- Closes the rear of a small turning tower that carries two distance sensors, stiffens it sideways, and carries a motor drive inside.
- Datum: middle of the opening's lower edge, on the turntable (mm).
- Two upright side walls, 8 thick, their outer faces 113 apart. M4 threads in their rear edges at x = ±52.5, heights 10 and 99.
- A tie rod to the front wall ends at x = 0, height 99, with an M4 thread.
- The tower's top plate lies at height 119.
- Drive: 60 × 70 × 22, 75 g, two M3 threads 40 apart on the upright centre line, middle at height 52.
- Each side wall stands on two screws in line from front to rear, so alone it resists sideways forces badly. The sensors push sideways with about 13 N at the top.
- Building dust. Five a year.

Sideways, the two walls and the top plate form a frame with weak corners. A flat sheet screwed to both walls at two heights locks it: 13 N at 119 mm is 1.5 N m, which four M4 screws 105 mm apart take with ease. This is shear in the sheet's own plane, so 2 mm of 5052 is ample and no folds are needed.

I cut it by laser to 114 × 118.4 mm. It stands 0.5 mm proud of the walls on each side, which hides small errors in their spacing. In height it needs play: the space between turntable and top plate is exactly 119 mm, and a sheet of that height, cut 0.1 mm too high, would jam there or hold the top plate off the walls. So it stops 0.3 mm short of both, a little more than the 0.25 mm that it can shift on its screws. A thin bead of silicone sealant, laid from outside once the tower is square, closes the two slits against dust; a knife opens it again. The four wall holes and the tie rod's are 4.5 mm, to give the M4 screws some play as the tower is squared up.

The drive hangs on the inner face by two screws through 3.4 mm holes at heights 32 and 72. It can be screwed on at the bench, and then comes away with the panel when the tower is opened from behind.

The part in OpenSCAD (millimetres):

```openscad
// Tower back, drawn lying on its inner face: x runs across, y is the height above the turntable, and z points out of the tower.

$fn = 96;

CLEAR_3 = 3.4;
CLEAR_4 = 4.5;
PANEL_T = 2;
SEAM = 0.3;  // to the turntable below and the top plate above
DRIVE_PITCH = 40;
TOWER_W = 113;
TOWER_H = 119;
TOWER_SIDE_T = 8;
TOWER_ROWS = [10, 99];
PAN_DRIVE_Z = 52;
TOWER_X = (TOWER_W - TOWER_SIDE_T) / 2;

DRIVE_SCREWS = [[0, -DRIVE_PITCH / 2], [0, DRIVE_PITCH / 2]];
TOWER_FACE_BOLTS = [
    for (s = [-1, 1], y = TOWER_ROWS) [s * TOWER_X, y],
    [0, TOWER_ROWS[1]]
];
PAN_DRIVE_BOLTS = [for (p = DRIVE_SCREWS) p + [0, PAN_DRIVE_Z]];

module discs(d, points) {
    for (p = points)
        translate(p)
            circle(d = d);
}

module tower_plate() {
    difference() {
        translate([0, TOWER_H / 2])
            square([TOWER_W + 1, TOWER_H - 2 * SEAM], center = true);
        discs(CLEAR_4, TOWER_FACE_BOLTS);
    }
}

linear_extrude(PANEL_T)
    difference() {
        tower_plate();
        discs(CLEAR_3, PAN_DRIVE_BOLTS);
    }
```
